Eleven joints of a small walking robot turn a bracket or a body part. This part carries the torque from the drive's shaft to it. Heights count from the thrust face on the drive's case, a ring 10.4 mm across.

- Shaft: serration of 20 teeth, 5.9 mm over the tips and 5.3 mm at the roots, from -1.55 to 1.75 mm, with an M3 thread in its end, where a 45° bevel takes 0.25 mm off the tips.
- The case leaves a hole of 8.6 mm round the shaft.
- The driven part lies at 2.75 mm. It has four 2.2 mm holes on a 12 mm circle and a centre hole of at least 7.2 mm.
- At some joints a fixed ring with a 17.2 mm bore surrounds this part.
- Peak torque 1.37 N m, either way.
- A push along the shaft must reach the case within 0.2 mm.
- 11,000 a year.

A disc of 17 mm fills the ring's bore with 0.1 mm to spare all round. It is 2.6 mm thick, and its underside floats 0.15 mm above the thrust face, so a push lands on the case.

An 8 mm hub reaches down into the case's hole to gain length on the serration. About 2.4 mm of full tooth engages: 1.37 N m at a radius of 2.8 mm is 490 N, and over 20 flanks 0.3 mm deep that makes about 34 MPa. Glass-filled nylon bears this, and moulding gives the fine teeth at no extra step. A 45° mouth leads the hub onto the shaft.

Above the teeth 1 mm of material remains, which the M3 screw clamps against the shaft's end. Four 1.6 mm holes on the 12 mm circle take tapping screws through the whole disc. The screws must not stand out below it: at 2 mm across they reach in to a radius of 5 mm, the thrust face reaches out to 5.2 mm, and their points would scrape it. Each carries 1.37 / (4 × 0.006) = 57 N.

The part in CadQuery (millimetres):

```python
"""Horn. The thrust face on the drive's case lies at z = 15.85; the shaft points to +z."""

import math
import cadquery as cq

PILOT = 1.6
LEAD_IN = 0.3
SPLINE_TEETH, SPLINE_D, SPLINE_ROOT, SPLINE_Z = 20, 5.9, 5.3, (14.3, 17.6)
HORN_D, HORN_Z, HUB_D, HUB_FOOT = 17, (16, 18.6), 8, 14.5
HORN_CIRCLE = 6  # radius
HORN_HOLES = [(HORN_CIRCLE * math.cos(a), HORN_CIRCLE * math.sin(a)) for a in map(math.radians, (45, 135, 225, 315))]
HORN_FACE = HORN_Z[1]
CENTRE_CLEAR = 3.2


def xy(z):
    return cq.Workplane("XY", origin=(0, 0, z))


def polar(r, degrees):
    return r * math.cos(math.radians(degrees)), r * math.sin(math.radians(degrees))


def spline(plane, play=0):
    """The servo's output serration."""
    return plane.polyline(
        [polar((SPLINE_ROOT if k % 2 else SPLINE_D) / 2 + play, 180 * k / SPLINE_TEETH) for k in range(2 * SPLINE_TEETH)]
    ).close()


def spline_hub(body, top):
    """Adds the hub that sits on the servo's output, up to the face that the centre screw bears on."""
    return (
        body.union(xy(HUB_FOOT).circle(HUB_D / 2).extrude(top - HUB_FOOT))
        .cut(spline(xy(HUB_FOOT), 0.02).extrude(SPLINE_Z[1] - HUB_FOOT))
        .cut(xy(HUB_FOOT).circle(CENTRE_CLEAR / 2).extrude(top - HUB_FOOT))
        .cut(xy(HUB_FOOT).circle((SPLINE_D + 0.3) / 2).extrude((SPLINE_D - SPLINE_ROOT) / 2 + 0.2, taper=45))
    )


horn = xy(HORN_Z[0]).circle(HORN_D / 2).extrude(HORN_FACE - HORN_Z[0]).faces(">Z").edges().chamfer(LEAD_IN)
horn = spline_hub(horn, HORN_FACE)
horn = horn.cut(xy(HORN_Z[0]).pushPoints(HORN_HOLES).circle(PILOT / 2).extrude(5))

result = horn
```
